We need the front end of an enclosed servo motor. It bolts the motor to the machine, holds the front bearing and keeps water out to IP67. Measure from the flange face, rearward positive.

- Machine: a bore for a 110 h7 pilot, 6 mm high; four M8 bolts on 145 mm, put in from behind, within a 130 mm square.
- Bearing 6206 (62 × 16): starts at 6.5, enters from the rear, is held both ways, carries 750 N.
- Seal plate: 102 mm across, rear face at 3, with a 52 mm hub reaching 4.5; three M5 screws on 88.5 mm at 30°, 150° and 270°.
- Frame: meets you at 16 with a 121 mm spigot, 5 long; four M5 bolts from the rear at (56.5, 32.5) and every quarter turn from there.
- Potted winding: starts at 18.5, 73 mm inside. The rotor in it starts at 28.

Volume is 4,000 a year.

Bearing, pilot, seal plate and frame all have to share one axis, and 4,000 a year pays for a die. So this is an A380 die casting, turned on both sides.

The bearing hub is about 71 mm outside and reaches to 27, 1 mm short of the rotor. Inside the winding's 73 mm it has about 1 mm to spare all round. The bearing rests on a 55 mm lip in front, and a circlip in a 65 mm groove holds it from behind. Six ribs, 3.4 mm wide, tie the hub to the rim.

No screw hole may leak. The seal plate's M5 threads end blind in bosses that stop at 17.5, 1 mm short of the winding. An O-ring groove of 65.5 mm mean diameter lies inside those screws. The frame's bolts reach 8.5 mm into 10 mm of blind thread, 1.7 times their diameter, as the metal is soft.

Cored slots and holes take mass out of the 12 mm flange.

The part in FreeCAD (millimetres):

```python
"""Front bracket."""

import math
import FreeCAD as App
import Part
from FreeCAD import Vector

STOCK = 0.6  # left on die castings for machining
LEAD_IN = 0.5
SLIP = 0.04
PITCH = {2: 0.4, 2.5: 0.45, 3: 0.5, 4: 0.7, 5: 0.8, 8: 1.25}
CLEAR = {2: 2.4, 2.5: 2.9, 3: 3.4, 4: 4.5, 5: 5.5, 8: 9}
DRILL_POINT = 140
GROOVE_DEPTH = 1.15
GROOVE_W = 2.1
ORIGIN, Z_AXIS = Vector(0, 0, 0), Vector(0, 0, 1)


def polar(radius, angle):
    return radius * math.cos(math.radians(angle)), radius * math.sin(math.radians(angle))


def spaced(count, first=0):
    return [first + 360 / count * k for k in range(count)]


def bolt_circle(diameter, count, first=0):
    return [polar(diameter / 2, angle) for angle in spaced(count, first)]


def turned_about_z(point, angle):
    c, s = polar(1, angle)
    return point[0] * c - point[1] * s, point[0] * s + point[1] * c


FLANGE, FLANGE_T, FLANGE_CORNERS, FLANGE_RIM = 130, 12, 165, 8
PILOT_D, PILOT_H = 110, 6
MOUNT_HOLES = bolt_circle(145, 4, 45)
FRAME_AT = 16
TOP_PAD = 80
SIDE_PAD = 76
TIE_HOLES = [turned_about_z((56.5, 32.5), angle) for angle in spaced(4)]
FRONT_SPIGOT_D = 121
FRONT_SPIGOT_L = 5
FRONT_BEARING, FRONT_BEARING_AT = (30, 62, 16, 41.2), 6.5  # 6206
BORE_CLIP = (65, 2, 7.3, 5.5, 2.5, 8.1)
CLIP_PLAY = 0.1
SEAL_PLATE_AT = -4
SEAL_PLATE_D = 102
SEAL_PLATE_T = 7
SEAL_SCREWS = bolt_circle(88.5, 3, 30)
FRONT_DRAFT, FRONT_NOTCH_D = 1.2, 127
FRONT_WEB_AT = SEAL_PLATE_AT + SEAL_PLATE_T
FRONT_LIP_D, FRONT_HUB_D, FRONT_HUB_END, FRONT_ROOM_D = 55, 71, 27, 116.5
FRONT_RIBS, FRONT_RIB_W, FRONT_BOSS_D, FRONT_BOSS_END = spaced(6, 30), 3.4, 11, 17.5
FRONT_SEAT_AT = FRAME_AT - FRONT_SPIGOT_L - LEAD_IN
SEAL_THREAD, TIE_THREAD = 9.5, 10
FACE_RING_D = 65.5  # middle of the O-ring behind the seal plate, inside its screws
CORED_SLOT_R, CORED_SLOT_L, CORED_SLOT_W, CORED_DEPTH = 63, 22, 4.4, 9
CORED_HOLES = [(turned_about_z(place, angle), d, depth) for angle in spaced(4)
               for place, d, depth in (((56.5, -32.5), 8, 12), ((59, 42), 5, 7), ((59, -42), 5, 7), ((60, 23), 5, 12), ((60, -23), 5, 12))]
REAR_CORNER_R = 2.5


def line(start, end):
    return Part.LineSegment(start, end).toShape()


def arc(centre, start, end):
    """The shorter arc from start to end."""
    middle = (start - centre) + (end - centre)
    middle.normalize()
    return Part.Arc(start, centre + middle * (start - centre).Length, end).toShape()


def outline(points):
    """A face on the XZ plane from corners (x, z) or (x, z, radius)."""
    corners = [Vector(p[0], 0, p[1]) for p in points]
    legs, arcs = [], []
    for k, p in enumerate(points):
        corner = corners[k]
        if len(p) == 2:
            legs.append((corner, corner))
            continue
        radius = p[2]
        back = corners[k - 1] - corner
        ahead = corners[(k + 1) % len(corners)] - corner
        back.normalize()
        ahead.normalize()
        half = back.getAngle(ahead) / 2
        inward = back + ahead
        inward.normalize()
        start = corner + back * (radius / math.tan(half))
        end = corner + ahead * (radius / math.tan(half))
        arcs.append((k, arc(corner + inward * (radius / math.sin(half)), start, end)))
        legs.append((start, end))
    rounded = dict(arcs)
    edges = []
    for k in range(len(legs)):
        if k in rounded:
            edges.append(rounded[k])
        edges.append(line(legs[k][1], legs[(k + 1) % len(legs)][0]))
    return Part.Face(Part.Wire(edges))


def revolved(points):
    """A turned solid from corners (diameter, z) or (diameter, z, radius)."""
    return outline([(p[0] / 2, *p[1:]) for p in points]).revolve(ORIGIN, Z_AXIS, 360)


def point_of(d):
    return d / 2 / math.tan(math.radians(DRILL_POINT / 2))


def drilled_for(d, thread):
    """Depth of the tap drill's full diameter under a thread of this length."""
    return round(thread + 1.6 * PITCH[d], 2)


def tapped_hole(d, thread):
    """A blind tapped hole from z = 0 downward."""
    core, depth = d - PITCH[d], drilled_for(d, thread)
    return revolved([(0, 0), (d, 0), (d, -thread), (core, -thread), (core, -depth), (0, -depth - point_of(core))])


def facing_rear(z, points):
    return [App.Placement(Vector(x, y, z), App.Rotation()) for x, y in points]


def facing_front(z, points):
    return [App.Placement(Vector(x, y, z), App.Rotation(Vector(1, 0, 0), 180)) for x, y in points]


def copies(shape, places):
    return [shape.transformed(place.toMatrix()) for place in places]


def inset_at(height, taper):
    return height * math.tan(math.radians(taper))


def tapered_box(length, width, z, height, taper):
    wires = []
    for level, inset in ((z, 0), (z + height, inset_at(height, taper))):
        x, y = length / 2 - inset, width / 2 - inset
        wires.append(Part.makePolygon([Vector(-x, -y, level), Vector(x, -y, level), Vector(x, y, level),
                                       Vector(-x, y, level), Vector(-x, -y, level)]))
    return Part.makeLoft(wires, True, True)


def tapered_slot(length, width, z, height, taper):
    """A slot along y."""
    wires = []
    c = (length - width) / 2
    for level, inset in ((z, 0), (z + height, inset_at(height, taper))):
        r = width / 2 - inset
        a, b = Vector(r, -c, level), Vector(r, c, level)
        d, e = Vector(-r, c, level), Vector(-r, -c, level)
        wires.append(Part.Wire([line(a, b), Part.Arc(b, Vector(0, c + r, level), d).toShape(),
                                line(d, e), Part.Arc(e, Vector(0, -c - r, level), a).toShape()]))
    return Part.makeLoft(wires, True, True)


def flange_slab(width, z, height, taper):
    """A tapered square with its corners turned round."""
    r = (FLANGE_CORNERS - FLANGE + width) / 2
    cone = Part.makeCone(r, r - inset_at(height, taper), height, Vector(0, 0, z))
    return tapered_box(width, width, z, height, taper).common(cone)


def cross_quarter(z, round_d, corner, inset):
    """A quarter of the two pads and the round between them, drawn in by inset."""
    end, top, side, r = FLANGE / 2, TOP_PAD / 2, SIDE_PAD / 2, round_d / 2
    side_x, top_y = math.sqrt(r ** 2 - side ** 2), math.sqrt(r ** 2 - top ** 2)
    k = 1 - inset / r

    def at(x, y):
        return Vector(x, y, z)

    p = [at(0, 0), at(end - inset, 0), at(end - inset, side - corner), at(end - corner, side - inset),
         at(side_x, side - inset), at(side_x * k, side * k), at(top * k, top_y * k), at(top - inset, top_y),
         at(top - inset, end - corner), at(top - corner, end - inset), at(0, end - inset)]
    return Part.Wire([
        line(p[0], p[1]),
        line(p[1], p[2]),
        arc(at(end - corner, side - corner), p[2], p[3]),
        line(p[3], p[4]),
        arc(at(side_x, side), p[4], p[5]),
        arc(at(0, 0), p[5], p[6]),
        arc(at(top, top_y), p[6], p[7]),
        line(p[7], p[8]),
        arc(at(top - corner, end - corner), p[8], p[9]),
        line(p[9], p[10]),
        line(p[10], p[0]),
    ])


def cross_pads(start, end):
    """The pads above the flange rim; their draft starts at -STOCK."""
    quarter = Part.makeLoft([cross_quarter(z, FRONT_NOTCH_D, REAR_CORNER_R, inset_at(z + STOCK, FRONT_DRAFT))
                             for z in (start, end)], True, True)
    half = quarter.fuse(quarter.mirror(ORIGIN, Vector(1, 0, 0)))
    return half.fuse(half.mirror(ORIGIN, Vector(0, 1, 0))).removeSplitter()


def front_bracket_casting():
    bore, web, end, seat = FRONT_BEARING[1], FRONT_BEARING_AT, FRAME_AT + STOCK, FRONT_SEAT_AT + STOCK
    rim_w = FLANGE - 2 * (FLANGE_RIM + STOCK) * math.tan(math.radians(FRONT_DRAFT))
    casting = flange_slab(FLANGE, -STOCK, FLANGE_RIM + STOCK, FRONT_DRAFT)
    casting = casting.fuse(flange_slab(rim_w, FLANGE_RIM, FLANGE_T - FLANGE_RIM, 30)).removeSplitter()
    casting = casting.fuse(cross_pads(FLANGE_RIM, end)).removeSplitter()
    casting = casting.fuse(revolved([(0, -STOCK), (PILOT_D + 4 * STOCK, -STOCK), (PILOT_D + 2 * STOCK, -2 * STOCK),
                                     (PILOT_D + STOCK, -PILOT_H), (0, -PILOT_H)])).removeSplitter()
    casting = casting.cut(revolved([(0, -PILOT_H), (SEAL_PLATE_D - STOCK, -PILOT_H),
                                    (SEAL_PLATE_D - 2.5 * STOCK, FRONT_WEB_AT - STOCK, 0.8), (0, FRONT_WEB_AT - STOCK)]))
    # the room in front of the winding, with the bearing hub, ribs and screw bosses in it
    room = [(FRONT_ROOM_D + 0.6, seat), (FRONT_SPIGOT_D - 2 * STOCK, seat), (FRONT_SPIGOT_D - STOCK, end), (0, end)]
    casting = casting.cut(revolved([(0, web), (FRONT_ROOM_D, web, 1.5), *room]))
    casting = casting.fuse(revolved([(0, web), (FRONT_HUB_D + 4, web), (FRONT_HUB_D + 1, web + 1.5),
                                     (FRONT_HUB_D - 0.6, FRONT_HUB_END), (0, FRONT_HUB_END)])).removeSplitter()
    rib = tapered_box((FRONT_ROOM_D - FRONT_HUB_D) / 2 + 3, FRONT_RIB_W, web, FRONT_SEAT_AT - LEAD_IN - web, 5)
    rib = rib.translated(Vector((FRONT_HUB_D + FRONT_ROOM_D) / 4, 0, 0))
    casting = casting.fuse([rib.rotated(ORIGIN, Z_AXIS, angle) for angle in FRONT_RIBS]).removeSplitter()
    boss = Part.makeCone(FRONT_BOSS_D / 2, FRONT_BOSS_D / 2 - 0.6, FRONT_BOSS_END - web)
    casting = casting.fuse(copies(boss, facing_rear(web, SEAL_SCREWS))).removeSplitter()
    casting = casting.cut(revolved([(0, -PILOT_H), (FRONT_LIP_D - 3 * STOCK, -PILOT_H), (FRONT_LIP_D - 3 * STOCK, FRONT_WEB_AT - STOCK),
                                    (FRONT_LIP_D - STOCK, web + STOCK), (bore - 3.6 * STOCK, web + STOCK, 0.8),
                                    (bore - STOCK, FRONT_HUB_END), (0, FRONT_HUB_END)]))
    mount_hole = Part.makeCone(CLEAR[8] / 2 + 0.6, CLEAR[8] / 2, FLANGE_T + STOCK)
    casting = casting.cut(copies(mount_hole, facing_rear(-STOCK, MOUNT_HOLES)))
    casting = casting.cut([Part.makeCone(d / 2, d / 2 - 0.6, depth + STOCK, Vector(*place, -STOCK))
                           for place, d, depth in CORED_HOLES])
    slot = tapered_slot(CORED_SLOT_L, CORED_SLOT_W, -STOCK, CORED_DEPTH + STOCK, 4)
    slot = slot.translated(Vector(CORED_SLOT_R, 0, 0))
    casting = casting.cut([slot.rotated(ORIGIN, Z_AXIS, angle) for angle in spaced(4, 45)])
    core = Part.makeCone(1.95, 1.4, TIE_THREAD + STOCK)
    casting = casting.cut(copies(core, facing_front(end, TIE_HOLES) + facing_rear(FRONT_WEB_AT - STOCK, SEAL_SCREWS)))
    return casting.removeSplitter()


BORE_CLIP_AT = FRONT_BEARING_AT + FRONT_BEARING[2]
FRONT_PILOT = [(PILOT_D - SLIP / 2 - 2 * LEAD_IN, -PILOT_H), (PILOT_D - SLIP / 2, LEAD_IN - PILOT_H), (PILOT_D - SLIP / 2, 0), (FLANGE_CORNERS + 2, 0)]
FRONT_RECESS = [(SEAL_PLATE_D + 2 * LEAD_IN, -PILOT_H), (SEAL_PLATE_D, LEAD_IN - PILOT_H), (SEAL_PLATE_D, FRONT_WEB_AT), (FRONT_LIP_D - 4, FRONT_WEB_AT)]
FRONT_JOINT = [(FRONT_SPIGOT_D + 2 * LEAD_IN, FRAME_AT), (FRONT_SPIGOT_D, FRAME_AT - LEAD_IN), (FRONT_SPIGOT_D, FRONT_SEAT_AT), (FRONT_ROOM_D, FRONT_SEAT_AT)]
FRONT_BORE = [(FRONT_BEARING[1] + 2 * LEAD_IN, FRONT_HUB_END), (FRONT_BEARING[1], FRONT_HUB_END - LEAD_IN), (FRONT_BEARING[1], FRONT_BEARING_AT),
              (FRONT_LIP_D, FRONT_BEARING_AT), (FRONT_LIP_D, FRONT_WEB_AT - STOCK)]
BORE_CLIP_SLOT = BORE_CLIP[1] + 1.5 * CLIP_PLAY

far = FLANGE_CORNERS + 2
bracket = front_bracket_casting()
bracket = bracket.cut(revolved([*FRONT_PILOT, (far, -PILOT_H)]))
bracket = bracket.cut(revolved([*FRONT_RECESS, (FRONT_RECESS[-1][0], -PILOT_H)]))
bracket = bracket.cut(revolved([(far, FRAME_AT), *FRONT_JOINT, (FRONT_JOINT[-1][0], FRONT_HUB_END), (far, FRONT_HUB_END)]))
bracket = bracket.cut(revolved([*FRONT_BORE, (0, FRONT_BORE[-1][1]), (0, FRONT_HUB_END)]))
bracket = bracket.cut(Part.makeCylinder(BORE_CLIP[0] / 2, BORE_CLIP_SLOT, Vector(0, 0, BORE_CLIP_AT)))
groove = Part.makeCylinder((FACE_RING_D + GROOVE_W) / 2, GROOVE_DEPTH, Vector(0, 0, FRONT_WEB_AT))
groove = groove.cut(Part.makeCylinder((FACE_RING_D - GROOVE_W) / 2, GROOVE_DEPTH, Vector(0, 0, FRONT_WEB_AT)))
bracket = bracket.cut(groove)
bracket = bracket.cut(copies(tapped_hole(5, SEAL_THREAD), facing_front(FRONT_WEB_AT, SEAL_SCREWS)))
bracket = bracket.cut(copies(tapped_hole(5, TIE_THREAD), facing_rear(FRAME_AT, TIE_HOLES)))

result = bracket.removeSplitter()
Part.show(result)
```
